Each rear wheel of a robotic mower is driven by a gearmotor inside a sealed tub. This part holds the motor, carries its shaft and closes the tub's wall. Distances run outward along the axle from the gearbox's face.
- Tub: flat pad at −25 mm with a 48 mm bore that narrows by 0.6 degrees a side; four 4.2 mm screws at radius 34.
- Gearbox: 42 mm across, 50 long, its front edge chamfered by 0.4 mm; pilot 18.9 x 2; four M4 holes on a 35 mm circle, for screws from outside with bonded seals 4.5 x 7 x 1 under their heads.
- Shaft: 8 mm, in two bearings 8 x 19 x 6 and a seal 8 x 16 x 4. The bearings are pressed onto it, so their inner rings need backing from outside.
- Wheel: 75 N at 24 mm; torque 6.4 N m. Its hub begins at 22 mm. Beyond −2 mm, stay within radius 32.
- Mud and hose jets outside, dry inside.
- 40,000 a year.

The wheel's load and the motor's torque both pass through this part, close to the bearings. Glass-filled nylon is stiff enough for that and can be moulded with all the steps in one piece.

A sleeve surrounds the gearbox, with a wall of about 3 mm outside the tub, and ends in a 3.5 mm floor, to which the motor is screwed. These four screw holes lead from the wet side into the dry room, so each screw needs its bonded seal. The bearings' seat is bored after moulding, for a press of 0.07 mm, and the gearbox's pilot enters the same bore, so shaft and bearings share one axis. A web behind the bearings has a 14 mm hole, through which an anvil backs the inner rings. The seal's seat lies outside it, and the nose ends at 20 mm, 2 mm short of the hub.

The 80 mm flange bears on the pad. A step 1.5 mm deep beside its spigot squeezes a 2 mm O-ring by a quarter. At 6.4 N m each flange screw takes 6.4 / (4 x 0.034) = 47 N. Four ribs brace the sleeve and four the nose.

The model, in CadQuery:

```python
"""Motor flange."""

import math
import cadquery as cq

BORE_DRAFT = 0.6
ROOT_R = 1
BEARING_PRESS, SEAT_LEAD = 0.07, 0.5  # bearing seats are bored after moulding
BIG_CLEAR = 4.5
M4_CLEAR = 4.5
PAD_X = 133
PAD_BORE = 48
PAD_SCREW_R = 34
GEARBOX_X = 158
GEARBOX_D = 42
GEARBOX_PCD = 35
WHEEL_BEARING, SHAFT_SEAL = (8, 19, 6), (8, 16, 4)  # 698
FLANGE_D, FLANGE_T, FLANGE_FLOOR, O_RING, GEARBOX_PILOT_L = 80, 4, 3.5, (48, 2), 2
BEARINGS_END, ANVIL_HOLE_D = GEARBOX_PILOT_L + 2 * WHEEL_BEARING[2], 14  # an anvil backs the inner rings through that hole while the shaft goes in
SEAL_FLOOR = BEARINGS_END + 1.5  # the seal is pressed in last, from outside


def rise(angle):
    return math.tan(math.radians(angle))


def holes(radius, d, mouth, floor, draft):
    """Four holes on a circle, d across at the mouth."""
    depth = floor - mouth
    cone = cq.Solid.makeCone(d / 2, d / 2 - depth * rise(draft), depth)
    return (
        cq.Workplane("XY", origin=(0, 0, mouth))
        .polarArray(radius, 45, 360, 4)
        .eachpoint(lambda loc: cone.moved(loc), True)
    )


def seat_r(d, height):
    """The radius of a seal's moulded seat, so high above its floor; it is tight there."""
    return d / 2 - 0.04 + height * rise(BORE_DRAFT - 0.08)


def ribs(a, b, root, tip, thick):
    """Four straight radial ribs from radius a to b, thick at their root."""
    return (
        cq.Workplane("XY", origin=(0, 0, root))
        .polarArray((a + b) / 2, 0, 360, 4)
        .rect(b - a, thick)
        .extrude(tip - root, taper=BORE_DRAFT)
    )


seat, r, od, (_, seal_d, seal_w) = PAD_X - GEARBOX_X, GEARBOX_D / 2 + 0.3, WHEEL_BEARING[1], SHAFT_SEAL
spigot, groove, bearings = PAD_BORE / 2 - 0.2, sum(O_RING) / 2 + 1.6, BEARINGS_END
tip, bore = SEAL_FLOOR + seal_w + SEAT_LEAD, (od - BEARING_PRESS) / 2
rib_top, hub_rib_top = seat + 16, bearings - 2


def at_rib_root(edge):
    """The inside corners around the ribs, the pilot wall and the bearing hub."""
    p = edge.positionAt(0.5)
    d = math.hypot(p.x, p.y)
    flange_top = seat + FLANGE_T
    on_flange = abs(p.z - flange_top) < 0.05 and d < FLANGE_D / 2 - 2
    on_wall = r + 2.7 < d < r + 3.7 and flange_top - 0.1 < p.z < rib_top + 0.1
    on_floor = abs(p.z - FLANGE_FLOOR) < 0.05 and d < r + 2
    on_hub = od / 2 + 3 < d < od / 2 + 3.7 and FLANGE_FLOOR - 0.1 < p.z < hub_rib_top + 0.1
    return on_flange or on_wall or on_floor or on_hub


flange = (
    cq.Workplane("XZ")
    .polyline([
        (r + 0.4, seat - 8), (spigot - 0.6, seat - 8), (spigot - 0.1, seat - 7), (spigot, seat + 1.5), (groove, seat + 1.5), (groove, seat),
        (FLANGE_D / 2, seat), (FLANGE_D / 2 - 0.1, seat + FLANGE_T), (r + 3.5, seat + FLANGE_T), (r + 3, FLANGE_FLOOR),
        (od / 2 + 3.5, FLANGE_FLOOR), (od / 2 + 3.2, bearings + 1), (seal_d / 2 + 3, bearings + 2), (seal_d / 2 + 2.9, tip),
        (seal_d / 2 + SEAT_LEAD, tip), (seat_r(seal_d, seal_w), tip - SEAT_LEAD), (seat_r(seal_d, 0), SEAL_FLOOR), (ANVIL_HOLE_D / 2, SEAL_FLOOR),
        (ANVIL_HOLE_D / 2, bearings), (bore, bearings), (bore, SEAT_LEAD), (bore + SEAT_LEAD, 0), (r, 0),
    ])
    .close()
    .revolve(360, (0, 0, 0), (0, 1, 0))
)
flange = (
    flange.edges("%CIRCLE")
    .filter(lambda e: abs(e.Center().z) < 0.1 and abs(e.radius() - r) < 0.1)
    .fillet(0.7)  # clear of the gearbox's chamfer
)
flange = (
    flange
    .union(ribs(r + 2, FLANGE_D / 2 - 4, seat + 2, rib_top, 2.4))
    .union(ribs(od / 2 + 2, r + 1, 2, hub_rib_top, 2.4))
)
flange = flange.edges().filter(at_rib_root).fillet(ROOT_R)
flange = (
    flange
    .cut(holes(PAD_SCREW_R, BIG_CLEAR, seat, seat + FLANGE_T, BORE_DRAFT))
    .cut(holes(GEARBOX_PCD / 2, M4_CLEAR, 0, FLANGE_FLOOR, BORE_DRAFT))
)

result = flange
```
